Design the guard over a driven wheel: it keeps hands and clothing off the top of the tyre and catches spray. Each robot has one on either side, so we need 600 a year.

Measure from the axle's line and the machine's midline. The tyre is 290 mm across and 62 mm wide, with its middle 235 mm from the midline. The deck beside it is flat, its top 117 mm above the axle and its edge 163 mm from the midline. It offers three M5 threads, 149 mm from the midline, one above the axle and one 75 mm to either side.

Nothing may reach further than 300 mm from the midline. The load is the guard's own weight in 5 g jolts. Expect water, grit and fresh asphalt.

One sheet of 2 mm 5052-H32, laser cut and folded three times, goes from the deck up over the tyre and down its outer side. The shape is the same fore and aft, so turning it half round makes the other side's guard.

The top's underside clears the tyre by 23 mm. The skirt stands only 4 mm outside the tyre's widest face, which keeps the guard 272 mm from the midline but leaves little room for mud. The skirt hangs 19 mm below the tyre's top. There the tyre is about 144 mm long. The skirt is 166 mm long and narrows to about the tyre's length at its lower edge, so it only just covers the tyre's top.

The slope is left whole. Three windows of 44 × 18 mm would save about 13 g, but the tyre's shoulder runs only about 20 mm behind the middle one, so fingers could reach the turning tyre and spray would come through. The guard weighs some 0.18 kg, or about 9 N at 5 g. Even with all of that at the skirt, 123 mm out from the screws, the 184 mm of metal left across their holes sees 9 × 123 / 122, or 9 MPa. A row of triangular openings runs along the skirt. The sheet is powder coated.

CAD program (build123d, mm):

```python
"""Fender, drawn for the robot's right side. The origin lies on the road under the middle of the axle, whose line is at z = 145; +x is forward and -y right."""

import math
from build123d import *

ADD, CUT = Mode.ADD, Mode.SUBTRACT
UP = (0, 0, 1)
FORE = (1, 0, 0)
AFT = (-1, 0, 0)
LEFT = (0, 1, 0)
SIDES = (-1, 1)  # right, left
CLEAR = {3: 3.4, 4: 4.5, 5: 5.5, 6: 6.6}
TUB_TOP = 260
DECK_T = 2
DECK_Z = TUB_TOP + DECK_T
FENDER_T, FENDER_Z, FENDER_Y, FENDER_KNEE, FENDER_FOOT, FENDER_SKIRT = 2, 315, 272, 208, (163, 141), 44
FENDER_HALVES = (83, 93, 100)  # half lengths at the skirt, the knee and the foot


def at(point, way=UP, across=None):
    """A place whose z points along way."""
    across = across or (LEFT if abs(way[0]) > 0.9 else FORE)
    return Location(Plane(origin=point, x_dir=across, z_dir=way))


def on_level(points, z):
    return [at((x, y, z)) for x, y in points]


FENDER_SCREWS = on_level([(x, s * 149) for s in SIDES for x in (-75, 0, 75)], DECK_Z + FENDER_T)


def sketch(plane, points):
    """A polygon of (u, v) or (u, v, corner radius) on a plane."""
    with BuildSketch(plane) as drawn:
        Polygon(*[p[:2] for p in points], align=None)
        for radius in sorted({p[2] for p in points if len(p) > 2 and p[2]}):
            fillet([v for v in drawn.vertices() for p in points if p[2:] == (radius,) and math.dist((v.X, v.Y), p[:2]) < 1e-4], radius)
    return drawn.sketch


def prism(plane, points, depth, mode=ADD):
    extrude(sketch(plane, points), amount=depth, dir=plane.z_dir, mode=mode)


def rounds(d, places, z0, z1, mode=ADD):
    """A cylinder at each place, from z0 to z1 along its axis."""
    with Locations(*[p * Pos(0, 0, (z0 + z1) / 2) for p in places]):
        Cylinder(d / 2, abs(z1 - z0), mode=mode)


def pierce(d, places, depth=12):
    rounds(d, places, -depth, 0.5, CUT)


def folds(plane, section, t, spans):
    """Adds the bends of a folded section, inside radius t. The metal lies left of the section line, and each bend runs over its span
    along the plane's normal. Gives each wall's plane (u along the bends, v from its first corner) and the v where its flat begins and ends."""
    points = [Vector(*p) for p in section]
    ways = [(b - a).normalized() for a, b in zip(points, points[1:])]
    left = lambda way: Vector(-way.Y, way.X)
    setbacks = [0]
    for corner, before, after, (u0, u1) in zip(points[1:], ways, ways[1:], spans):
        turn = math.atan2(before.cross(after).Z, before.dot(after))
        radius, hand = (2 * t, 1) if turn > 0 else (t, -1)
        setbacks.append(radius * math.tan(abs(turn) / 2))
        centre = corner - before * setbacks[-1] + left(before) * (hand * radius)
        rays = [left(way) * -hand for way in (before, (before + after).normalized(), after)]
        with BuildSketch(plane.offset(u0)) as sector:
            with BuildLine():
                inner, outer = (ThreePointArc(*[centre + ray * r for ray in rays]) for r in (t, 2 * t))
                Line(inner @ 0, outer @ 0)
                Line(inner @ 1, outer @ 1)
            make_face()
        extrude(sector.sketch, amount=u1 - u0, dir=plane.z_dir)
    world = lambda v: plane.x_dir * v.X + plane.y_dir * v.Y
    return [(Plane(plane.origin + world(a), plane.z_dir, world(left(way))), v0, (b - a).length - v1)
            for a, b, way, v0, v1 in zip(points, points[1:], ways, setbacks, setbacks[1:] + [0])]


def truss(plane, count, pitch, base, height, t):
    """A row of triangular windows about the plane's origin, pointing up and down in turn."""
    for k in range(count):
        u, v = (k - (count - 1) / 2) * pitch, height / 2 * (-1) ** k
        prism(plane, [(u - base / 2, v, 0.8), (u + base / 2, v, 0.8), (u, -v, 0.8)], t, CUT)


t, (outer, knee, foot), level = FENDER_T, FENDER_HALVES, DECK_Z + FENDER_T
section = [(-FENDER_FOOT[1], level), (-FENDER_FOOT[0], level), (-FENDER_KNEE, FENDER_Z), (-FENDER_Y, FENDER_Z), (-FENDER_Y, FENDER_Z - FENDER_SKIRT)]
with BuildPart() as fender:
    sole, slope, top, skirt = folds(Plane.YZ, section, t, [(-h, h) for h in (foot, knee, outer)])
    prism(sole[0], [(-foot, sole[2]), (-foot, 0, 4), (foot, 0, 4), (foot, sole[2])], t)
    for (plane, v0, v1), h0, h1 in ((slope, foot, knee), (top, knee, outer)):  # both whole, to keep fingers off the tyre
        prism(plane, [(-h0, v0), (h0, v0), (h1, v1), (-h1, v1)], t)
    prism(skirt[0], [(-outer, skirt[1]), (outer, skirt[1]), (outer, 30, 4), (outer - 10, FENDER_SKIRT, 3), (10 - outer, FENDER_SKIRT, 3), (-outer, 30, 4)], t)
    truss(Plane(skirt[0].from_local_coords((0, 22, 0)), AFT, skirt[0].z_dir), 13, 9.8, 14, 12, t)
    pierce(CLEAR[5], FENDER_SCREWS[:3])

result = fender.part
```
